Runs ahead of a stacker's fork tip and works a switch when it touches something. Datum: midway between its two fixing screws, at the feeler's underside, 29 mm above the floor.

- Switch plunger: flat shoe above the feeler, two M4 threads 18 mm apart in line with the fork.
- Guide: an 8 mm shoulder screw fixed in the fork, 108 mm ahead; its head carries the feeler from below.
- Fork tip: ends 170 mm ahead, is 120 mm wide, with its underside 11 mm up.
- Travel: 50 mm backward; then the feeler must rest on the fork tip, before the switch bottoms.
- A rubber buffer, 110 wide and 36 high, is glued to the front.
- It enters pallets with 100 mm of free height.
- Indoors, floor dirt. 300 a year.

The feeler has to pass under the fork tip and stand up in front of it. One strip of 6 mm S235, laser cut and bent once, does both. The flat part fits into the 11 mm under the tip with 5 mm to spare.

The front stands 50 mm high and 110 wide, as wide as the buffer, and stays below 80 mm from the floor. Its rear face is 221 mm ahead, so it meets the fork tip after about 50 mm. The fork then takes the push, not the switch.

A 9 mm slot runs on the 8 mm shoulder screw. Its centres are 54 mm apart, 4 more than the travel, so the slot never acts as the stop. Two 4.5 mm holes fix the 32 mm wide tail to the plunger. Around the slot the strip is wider, and at least 17 mm of metal remain on either side.

The part in build123d (millimetres):

```python
"""Tip feeler."""

from build123d import *

CLEAR = {3: 3.4, 4: 4.5, 5: 5.5, 6: 6.6, 8: 9, 10: 11, 12: 13.5, 16: 17.5}
TIP_TRAVEL = 50
FEELER_X = 1740
FEELER_END = 1967
FEELER_T = 6
FEELER_W = 110
FEELER_H = 50
GUIDE_X = 1848
CUT = Mode.SUBTRACT
UP = (0, 0, 1)


def rounded(points):
    """A face through corners (u, v) or (u, v, radius)."""
    face = Face(Wire.make_polygon([p[:2] for p in points]))
    for u, v, r in (p for p in points if len(p) > 2 and p[2]):
        face = face.fillet_2d(r, [face.vertices().sort_by_distance((u, v, 0))[0]])
    return face


def outline(*points, mode=Mode.ADD):
    add(rounded(points), mode=mode)


def mirrored(*points, across=1):
    """Half an outline, followed by its image."""
    return [*points, *[tuple(-c if k == across else c for k, c in enumerate(p)) for p in points[::-1]]]


def holes(d, points, mode=CUT):
    with Locations(*points):
        Circle(d / 2, mode=mode)


def folded(t, r, *path):
    """The section of sheet t thick with square bends of inside radius r; the metal lies left of the path."""
    ways = [(Vector(b) - Vector(a)).normalized() for a, b in zip(path, path[1:])]
    right, left = [], []
    for p, a, b in zip(path, ways[:1] + ways, ways + ways[-1:]):
        turn = round(a.cross(b).Z)
        q = Vector(p) + Vector(UP).cross(a + b) * (t / (1 + a.dot(b)))
        right.append((*p, {1: r + t, -1: r, 0: 0}[turn]))
        left.append((q.X, q.Y, {1: r, -1: r + t, 0: 0}[turn]))
    outline(*right, *left[::-1])


end, guide = FEELER_END - FEELER_X, GUIDE_X - FEELER_X
with BuildPart() as feeler:
    with BuildSketch(Plane.XZ):
        folded(FEELER_T, FEELER_T, (-18, 0), (end, 0), (end, FEELER_H))
    extrude(amount=FEELER_W / 2, both=True)
    with BuildSketch():
        outline(*mirrored((-18, 16), (guide, 35, 60), (end - 52, 22), (end - 34, FEELER_W / 2), (end, FEELER_W / 2)))
        holes(CLEAR[4], [(-9, 0), (9, 0)])
        with Locations((guide + TIP_TRAVEL / 2, 0)):
            SlotCenterToCenter(TIP_TRAVEL + 4, CLEAR[8], mode=CUT)
    extrude(amount=FEELER_H, mode=Mode.INTERSECT)

result = feeler.part
```
